- Closes the driver of a joint motor and takes the heat of its transistors.
- Datum: rear plate's shoulder, z = 0, +z outward; 0° (+x) at the connector, +y at 90° clockwise from it, seen from outside.
- Rear plate: pilot 60.8 mm, 1 mm high. Four pillars tapped M2 at radius 26.6 from 45°, ending at z = 9.5; screw heads 4 mm across, 1.6 mm high.
- Six transistors with their faces at z = 9.8, over 3.3 × 25.3 mm centred on (-16.5, -2.1). A 7 × 27 × 1.5 mm silicone pad lies on them and wants 0.3 mm of squeeze.
- Plug receptacles at x = -24 reach z = 10.7.
- Connector: 15.2 mm wide, z = 2.1 to 7.2, mouth at radius 33.8. It is already in place when the cover goes on. A sill on the plate closes the room below z = 1.2.
- A bracket with a 68 mm opening must pass over the cover.
- Round label, 41 mm.
- Indoors, dusty. 10,000 a year.

The cover is also the heat sink, so it is metal. As a cup with bosses and pockets it is die-cast in A380, which needs only its four holes drilled.

It is 64 mm across at the rim, drafted to 63.4 mm, and passes the bracket. Wall and floor are about 1.5 mm. Inside, a land rises 1 mm from the floor to meet the pad and squeeze it to 1.2 mm, while the rest of the floor stays clear of the receptacles. A fully round boss at 225° would stand 0.5 mm into the end of the pad, which could not lie flat there. That boss therefore has a flat, cast from the land's height up, which clears the pad by 0.2 mm and leaves 0.8 mm of metal beside the screw's pocket. A shorter pad would clear the round boss too, but at 26.3 mm it would reach only 0.15 mm past the last transistor.

The screw heads lie in pockets 2.6 mm deep, over 1.4 mm of metal that bears on the pillars. The rim stops 0.15 mm short of the plate, so the screws clamp on the pillars and not on the rim.

The connector's window is open to the rim, because the cover must go on straight over a connector that stands out past its wall. The label sits in a 41.5 mm recess, 0.15 mm deep.

The model, in CadQuery:

```python
"""Cover."""

import math
import cadquery as cq

M2_CLEAR = 2.2
EDGE = 0.2  # broken edge
DRAFT = 3  # degrees, on die-cast lugs, ribs and bosses
CAST_FILLET, SMALL_FILLET = 0.8, 0.5
COVER_D, COVER_H = 64, 13.5
LEAD_PITCH = 4.2
NTC_LEAD_Y, *PHASE_Y = [(1.5 - k) * LEAD_PITCH for k in range(4)]
COVER_TOP_D, COVER_EDGE, LABEL_D, LABEL_SUNK = 63.4, 0.6, 41.5, 0.15
COVER_T, COVER_BORE, COVER_BORE_TOP = 1.5, 61.2, 60.2
COVER_RIM_Z = COVER_H - 0.15  # the screws clamp the cover on the pillars, and its rim stays free
COVER_SCREWS, COVER_SCREW_R, COVER_SCREW_START = 4, 26.6, 45
POCKET_W, POCKET_L, POCKET_WALL, POCKET_CORNER = 4.7, 2.6, 1.4, 0.8
PORT_W = 16.2
PORT_TOP = 5.6
FET = (3.3, 3.3, 1)
FET_X = -16.5
PAD = (7, 27, 1.5)
PAD_SQUEEZE = 0.3
PAD_PLAY = 0.2  # between the pad's end and the boss beside it
BOARD_Z = 4.7
PAD_Z = BOARD_Z - FET[2] - PAD[2] + PAD_SQUEEZE


def half_section(points):
    """The sketch that is revolved about z."""
    outline = [point[:2] for point in points]
    section = cq.Sketch().polygon(outline + outline[:1])
    for radius, z, corner in (point for point in points if len(point) == 3):
        section = section.vertices(cq.selectors.NearestToPointSelector((radius, z, 0))).fillet(corner).reset()
    return section


def tongues(z, radius, width, count, start=0, reach=8):
    """Round-ended tongues that run outward from points on a circle."""
    return (
        cq.Workplane("XY", origin=(0, 0, z))
        .polarArray(radius + reach / 2, start, 360, count)
        .slot2D(reach + width, width)
    )


def cover_port():
    """The socket's window, open to the cover's rim so that the cover goes on straight."""
    return (
        cq.Workplane("YZ", origin=(COVER_SCREW_R, 0, 0))
        .polyline([
            (-PORT_W / 2 + 0.2, PORT_TOP), (PORT_W / 2 - 0.2, PORT_TOP),
            (PORT_W / 2 + 0.1, COVER_H), (-PORT_W / 2 - 0.1, COVER_H)])
        .close()
        .extrude(COVER_D / 2)
    )


def cover_body():
    """The cup as it is cast; z = 0 is its outer face and +z runs inward, so the rear plate's shoulder lies at z = COVER_H."""
    bosses = (
        tongues(COVER_T, COVER_SCREW_R, POCKET_W + 2 * POCKET_WALL, COVER_SCREWS, COVER_SCREW_START)
        .extrude(POCKET_L + POCKET_WALL - COVER_T, taper=DRAFT)
        .intersect(cq.Workplane("XY").circle(COVER_BORE / 2).extrude(COVER_H))
    )
    cup = cq.Workplane("XZ").placeSketch(half_section([
        (0, LABEL_SUNK), (LABEL_D / 2 - LABEL_SUNK, LABEL_SUNK), (LABEL_D / 2, 0), (COVER_TOP_D / 2, 0), (COVER_D / 2, COVER_RIM_Z),
        (COVER_BORE / 2, COVER_RIM_Z), (COVER_BORE_TOP / 2, COVER_T, CAST_FILLET), (0, COVER_T)])).revolve(360, (0, 0, 0), (0, 1, 0))
    land = (  # the land that takes the MOSFETs' heat
        cq.Workplane("XY", origin=(FET_X, PHASE_Y[1], COVER_T))
        .placeSketch(cq.Sketch().rect(PAD[0] + 1, PAD[1] + 1).vertices().fillet(1.5).reset())
        .extrude(PAD_Z - COVER_T, taper=10)
    )
    cover = bosses.union(cup).union(land)

    def middle_radius(edge):
        middle = edge.positionAt(0.5)
        return math.hypot(middle.x, middle.y)

    cover = (
        cover.faces("|Z")
        .filter(lambda face: math.isclose(face.Center().z, COVER_T, abs_tol=1e-4))
        .edges()
        .filter(lambda edge: middle_radius(edge) < COVER_BORE_TOP / 2 - 1)
        .fillet(SMALL_FILLET)  # round land and bosses
    )
    cover = cover.cut(tongues(0, COVER_SCREW_R, POCKET_W, COVER_SCREWS, COVER_SCREW_START).extrude(POCKET_L, taper=DRAFT))
    cover = (
        cover.edges()
        .filter(lambda edge: abs(edge.positionAt(0.5).z - POCKET_L / 2) < EDGE / 2)
        .fillet(POCKET_CORNER)  # where the pockets break out
    )
    rim = cover.faces("<Z").val().outerWire().Edges()
    cover = cover.newObject(rim).fillet(COVER_EDGE)  # one blend runs round the face and its pockets
    cover = cover.cut(cover_port())
    pad_room = (  # a flat on the boss at 225 degrees makes room for the pad's end
        cq.Workplane("XY", origin=(FET_X, PHASE_Y[1], PAD_Z))
        .rect(2 * PAD[0], PAD[1] + 2 * PAD_PLAY)
        .extrude(2 * PAD[2], taper=-DRAFT)
    )
    return cover.cut(pad_room)


screw_holes = (
    cq.Workplane("XY")
    .polarArray(COVER_SCREW_R, COVER_SCREW_START, 360, COVER_SCREWS)
    .circle(M2_CLEAR / 2)
    .extrude(COVER_H)
)

result = cover_body().cut(screw_holes)
```
